This piece carries all axes of a micro servo, gears above, electronics below. X is from the output axis, Z from the base.

Outline 16.2 x 8.2 mm from X -4.1; cap seam Z 4.2, cover seam Z 10.2. Cap's lip: 0.25 x 0.4 mm, 0.35 mm inside the outline. Cover's wall: 0.6 mm. Potentiometer: 6 x 1.8 mm at X 0, flat at X 2.6, shaft 0.8. Idler pin: 0.6 x 8 mm, X 3.92, from Z 9, its top in a socket of the cover. Motor: 4 x 8 mm, X 7.69, face at Z 9.6, pinion hub 2.2; glued in, like the potentiometer. First gear, on the pin: 6.4 mm, from Z 10.35; second, on the shaft: from Z 11.1. Board: 6.8 mm wide, X -3.4 to 5.65, top Z 5; sheet top Z 6.3. Screws: 0.9 mm, X -3.15, Y ±3.15 and X 11.15, Y -3.15. Cap's lead notch: 2.54 to 3.38 mm wide, bar at X -2.95, 0.8 mm cores, 5 N pull.

Stall puts 6 N on the pin. Both gears are PA6; 200,000 yearly.

All three axes must keep their distances, so one 0.6 mm deck holds them and one tool sets them. I injection mould it in PA6, like the gears, so that centres and teeth swell together.

- **Pin:** a 0.58 mm blind bore, 1.3 mm deep, grips it with 0.02 mm of interference.
- **Output axis:** a 0.82 mm bore runs through the deck and a boss that carries the second gear. The boss is cut flat on one side, where the first gear's wheel passes.
- **Motor:** a 3.6 mm sleeve centres the can with 0.02 mm of play at the deck, glue holds it, and a 2.7 mm hole lets the pinion through from below.
- **Potentiometer:** a wall against its flat keeps it from turning.
- **Board and sheet:** ribs from the side walls end at their two levels.
- **Lead:** a dovetailed tongue reaches down into the cap's notch. It leaves 0.55 mm to the bar, which pinches the cores by 0.25 mm. The 5 N pull is still to be tested.

A low spigot locates the cover and is interrupted where the first wheel passes.

CAD program (build123d, mm):

```python
"""Middle case."""

import math
from build123d import *

LENGTH, WIDTH, CORNER_R = 16.2, 8.2, 0.5
NEAR_X = -4.1  # the end beside the output shaft
FAR_X, MIDDLE_X = NEAR_X + LENGTH, NEAR_X + LENGTH / 2
CAP_SEAM, COVER_SEAM = 4.2, 10.2
EDGE_R, BASE_R, SEAM_R = 0.15, 0.25, 0.1
WALL, INSIDE_R = 0.6, 0.2
DRAFT, SPIGOT_DRAFT = 0.5, 5
FIT = 0.02  # play of what places the gears, on a bore's diameter and on each side of the spigot; ground core pins hold such bores to 0.005, and the tools hold centres to 0.02
PLAY, LEAD_IN = 0.1, 0.1  # play of the other fits, and the chamfer at their mouths
PRESS = 0.02  # interference of the steel pin in its plastic bore
LIP_W, LIP_H = 0.3, 0.4  # rebate between cap and middle case
RIB_W, RIB_TIP = 0.6, 0.15
SCREW_INSET = 0.95
SCREW_HOLE_D = 1.0
SCREW_Y = WIDTH / 2 - SCREW_INSET
UPPER_SCREWS = [(NEAR_X + SCREW_INSET, SCREW_Y), (NEAR_X + SCREW_INSET, -SCREW_Y)]
LOWER_SCREW = (FAR_X - SCREW_INSET, -SCREW_Y)
SCREWS = [*UPPER_SCREWS, LOWER_SCREW]
STAGES = [(0.15, 9, 41), (0.15, 10, 42), (0.15, 12, 40), (0.2, 9, 30)]
CENTRE_PLAY = 0.02  # over the nominal centres
END_PLAY = 0.1  # of each stack, shared among its three faces
CENTRES = [module * (pinion + wheel) / 2 + CENTRE_PLAY for module, pinion, wheel in STAGES]
IDLER_X = CENTRES[3]
MOTOR_X = IDLER_X + CENTRES[0]
GEAR_1_Z = 10.35
GEAR_2_Z = 11.1
PIN_D = 0.6
PIN_Z = 9.0
PIN_BOSS_D = 1.6
PIN_BOSS_TOP = GEAR_1_Z - END_PLAY / 3
THRUST_BOSS_D, THRUST_BOSS_FLAT = 2.2, 0.2  # under gear 2; the first wheel passes its flat
THRUST_BOSS_TOP = GEAR_2_Z - END_PLAY / 3
DECK_UNDER = COVER_SEAM - WALL
SPIGOT_GAP = 4.0  # where the first wheel passes
POT_SEAT_H, SLEEVE_H, PINION_HOLE_D = 1.4, 3.6, 2.7
MOTOR_D = 4.0
POT_D = 6.0
POT_FLAT_X = 2.6
POT_SHAFT_D = 0.8
BOARD_TO = 5.65
BOARD_TOP = 5.0
BOARD_RIBS_X, BOARD_RIB_Y = (-1.3, 4.2), 3.0
SHEET_TOP = 6.3
KEY_WALL_X = POT_FLAT_X + (PLAY + RIB_W) / 2
REBATE_TOP = CAP_SEAM + LIP_H + PLAY
LEAD_NOTCH_W, DOVETAIL_W = 2.5, 3.3  # the notch in the cap's end wall, outside and inside
TONGUE_TIP = 0.35
TONGUE_TAPER = 20
UP = (Align.CENTER, Align.CENTER, Align.MIN)


def level(z):
    return Plane.XY.offset(z)


def lean(height):
    """How far a drafted wall moves in over that height."""
    return height * math.tan(math.radians(DRAFT))


def drafted(sketch, start, end, angle=DRAFT):
    """The sketch extruded from one level to another, up or down, narrowing as it goes."""
    root = Plane((0, 0, start), z_dir=(0, 0, end - start))
    with BuildPart() as prism:
        extrude(Pos(0, 0, start) * sketch, amount=abs(end - start), dir=root.z_dir)
        draft(prism.faces().filter_by(lambda face: abs(face.normal_at().Z) < 0.5), root, angle)
    return prism.part


def case_outline(inset=0.0):
    with BuildSketch() as outline:
        with Locations((MIDDLE_X, 0)):
            RectangleRounded(LENGTH - 2 * inset, WIDTH - 2 * inset, max(CORNER_R - inset, INSIDE_R))
    return outline.sketch


def corners(screws, reach, radius):
    """Squares that take in the case's corner at each screw, as far as reach from its faces."""
    with BuildSketch() as squares:
        with Locations(*[(NEAR_X if x < MIDDLE_X else FAR_X, math.copysign(WIDTH / 2, y)) for x, y in screws]):
            RectangleRounded(2 * reach, 2 * reach, radius)
    return squares.sketch


def room_outline(inset=0.0, wall=WALL):
    """The inside of the case, with a post left in each screw's corner."""
    with BuildSketch() as outline:
        add(case_outline(wall + inset))
        add(corners(SCREWS, 2 * SCREW_INSET + inset, SCREW_INSET + inset), mode=Mode.SUBTRACT)
    return outline.sketch


def flatted(diameter, flat):
    with BuildSketch() as outline:
        Circle(diameter / 2)
        with Locations((flat, 0)):
            Rectangle(diameter, diameter, align=(Align.MIN, Align.CENTER), mode=Mode.SUBTRACT)
    return outline.sketch


def bore(diameter, depth, lead_in=LEAD_IN, angle=0.0):
    """The room of a hole that runs up from z = 0, with a chamfer at its mouth; with draft, it has that diameter at its end."""
    mouth = diameter / 2 + (depth - lead_in) * math.tan(math.radians(angle))
    with BuildPart() as hole:
        with BuildSketch(Plane.XZ):
            Polygon((0, 0), (mouth + lead_in, 0), (mouth, lead_in), (diameter / 2, depth), (0, depth), align=None)
        revolve(axis=Axis.Z)
    return hole.part


def rib(depth, root, end, tip=0.0):
    """A rib along z, RIB_W by depth at its free end, where it may be pointed over the length of its tip."""
    shoulder = end - math.copysign(tip, end - root)
    grow = 2 * lean(abs(shoulder - root))
    with BuildSketch() as foot:
        Rectangle(RIB_W + grow, depth + grow)
    with BuildSketch() as head:
        Rectangle(RIB_W, depth)
    with BuildPart() as whole:
        add(drafted(foot.sketch, root, shoulder))
        if tip:
            add(drafted(head.sketch, shoulder, end, 45))
    return whole.part


def both_sides(places, y):
    return [(x, side * y) for x in places for side in (1, -1)]


def tongue_section():
    """The dovetailed piece of the end wall that the middle case carries on into the cap's notch."""
    with BuildSketch() as section:
        Polygon((NEAR_X, -LEAD_NOTCH_W / 2), (NEAR_X + WALL, -DOVETAIL_W / 2), (NEAR_X + WALL, DOVETAIL_W / 2), (NEAR_X, LEAD_NOTCH_W / 2), align=None)
    return section.sketch


def downward(x, y, z):
    return Location((x, y, z), (180, 0, 0))


def middle_outside():
    """The middle case as a solid: all that its cavity forms."""
    with BuildPart() as case:
        add(drafted(case_outline(), CAP_SEAM, COVER_SEAM))
        fillet(case.faces().sort_by(Axis.Z)[-1].edges(), SEAM_R)
        # Spigot that locates the cover
        with BuildSketch(mode=Mode.PRIVATE) as spigot:
            add(room_outline(FIT))
            add(room_outline(FIT + RIB_W), mode=Mode.SUBTRACT)
            with Locations((IDLER_X, 0)):
                Rectangle(SPIGOT_GAP, WIDTH, mode=Mode.SUBTRACT)
        for half in spigot.faces():
            add(drafted(half, COVER_SEAM, COVER_SEAM + LIP_H, SPIGOT_DRAFT))
        with Locations((IDLER_X, 0, COVER_SEAM)):
            Cylinder(PIN_BOSS_D / 2, PIN_BOSS_TOP - COVER_SEAM, align=UP)
        with Locations(downward(IDLER_X, 0, PIN_BOSS_TOP)):
            add(bore(PIN_D - PRESS, PIN_BOSS_TOP - PIN_Z), mode=Mode.SUBTRACT)
        # Boss that takes a push on the output shaft, through the hub of gear 2
        with BuildSketch(level(COVER_SEAM)):
            add(flatted(THRUST_BOSS_D, THRUST_BOSS_FLAT))
        extrude(amount=THRUST_BOSS_TOP - COVER_SEAM)
    return case.part


def middle_room():
    """The room under the deck, between the seats of motor and potentiometer."""
    with BuildPart() as room:
        add(drafted(room_outline(), CAP_SEAM, DECK_UNDER))
        fillet(room.faces().sort_by(Axis.Z)[-1].edges(), EDGE_R)
        # Rebate for the cap's lip, with a chamfer at its mouth and one that leads the board in; it spares the tongue
        with BuildPart(mode=Mode.PRIVATE) as rebate:
            add(drafted(room_outline(wall=WALL - LIP_W), CAP_SEAM, REBATE_TOP))
            add(drafted(room_outline(wall=WALL - LIP_W - LEAD_IN), CAP_SEAM, CAP_SEAM + 1.5 * LEAD_IN, 45))
            add(drafted(room_outline(wall=WALL - LEAD_IN), REBATE_TOP, REBATE_TOP + 1.5 * LEAD_IN, 45))
            with BuildSketch(level(CAP_SEAM)):
                add(tongue_section())
            extrude(amount=BOARD_TOP - CAP_SEAM, mode=Mode.SUBTRACT)
        add(rebate.part)
        # A rib behind the potentiometer, the wall that keys its flat, and the boss under the idler pin
        with BuildSketch(level(DECK_UNDER)):
            Rectangle(WIDTH, RIB_W, align=(Align.MAX, Align.CENTER))
            Circle((POT_D + PLAY) / 2, mode=Mode.SUBTRACT)
            with Locations((KEY_WALL_X, 0)):
                Rectangle(RIB_W, WIDTH)
        extrude(amount=-POT_SEAT_H, mode=Mode.SUBTRACT)
        with BuildSketch(level(DECK_UNDER)):
            with Locations((IDLER_X, 0)):
                Circle(PIN_BOSS_D / 2)
                Rectangle(CENTRES[0] - MOTOR_D / 2 - FIT, RIB_W, align=(Align.MIN, Align.CENTER))
                Rectangle(IDLER_X - POT_FLAT_X - WALL, PIN_BOSS_D, align=(Align.MAX, Align.CENTER))
        extrude(amount=PIN_Z - WALL - DECK_UNDER, mode=Mode.SUBTRACT)
        # Sleeve of the motor, tied to both sides
        with BuildSketch(mode=Mode.PRIVATE) as sleeve:
            with Locations((MOTOR_X, 0)):
                Circle(MOTOR_D / 2 + WALL + lean(SLEEVE_H))
                Rectangle(RIB_W + 2 * lean(SLEEVE_H), WIDTH)
        add(drafted(sleeve.sketch, DECK_UNDER, DECK_UNDER - SLEEVE_H), mode=Mode.SUBTRACT)
        with Locations((MOTOR_X, 0, DECK_UNDER - SLEEVE_H)):
            add(bore(MOTOR_D + FIT, SLEEVE_H, 2 * LEAD_IN, DRAFT))
        # Ribs that carry the insulating sheet, of which the first pair flanks the potentiometer
        with Locations(*both_sides((0, KEY_WALL_X), WIDTH / 2)):
            add(rib(WIDTH - POT_D - 2 * PLAY, DECK_UNDER, SHEET_TOP), mode=Mode.SUBTRACT)
        # Ribs that the board is seated on, and two that stop its end
        with Locations(*both_sides(BOARD_RIBS_X, WIDTH / 2)):
            add(rib(WIDTH - 2 * BOARD_RIB_Y, DECK_UNDER, BOARD_TOP), mode=Mode.SUBTRACT)
        with Locations(*both_sides([BOARD_TO + PLAY + RIB_W / 2], WIDTH / 2)):
            add(rib(WIDTH - 2 * BOARD_RIB_Y, DECK_UNDER, REBATE_TOP, RIB_TIP), mode=Mode.SUBTRACT)
    return room.part


outside, room = middle_outside(), middle_room()
with BuildPart() as case:
    add(outside)
    add(room, mode=Mode.SUBTRACT)
    # Tongue that shuts the cap's notch and wedges the lead
    add(drafted(tongue_section(), CAP_SEAM, BASE_R + TONGUE_TIP))
    add(drafted(Pos(0, 0, -BASE_R - TONGUE_TIP) * case.faces().sort_by(Axis.Z)[0], BASE_R + TONGUE_TIP, BASE_R, TONGUE_TAPER))
    # Lower bearing of the output axis, in which the potentiometer's shaft runs
    with Locations((0, 0, DECK_UNDER)):
        add(bore(POT_SHAFT_D + FIT, THRUST_BOSS_TOP - DECK_UNDER), mode=Mode.SUBTRACT)
    with Locations((MOTOR_X, 0, DECK_UNDER)):
        add(bore(PINION_HOLE_D, WALL), mode=Mode.SUBTRACT)
    with Locations(*[(*at, CAP_SEAM) for at in SCREWS]):
        Cylinder(SCREW_HOLE_D / 2, COVER_SEAM - CAP_SEAM, align=UP, mode=Mode.SUBTRACT)

result = case.part
```
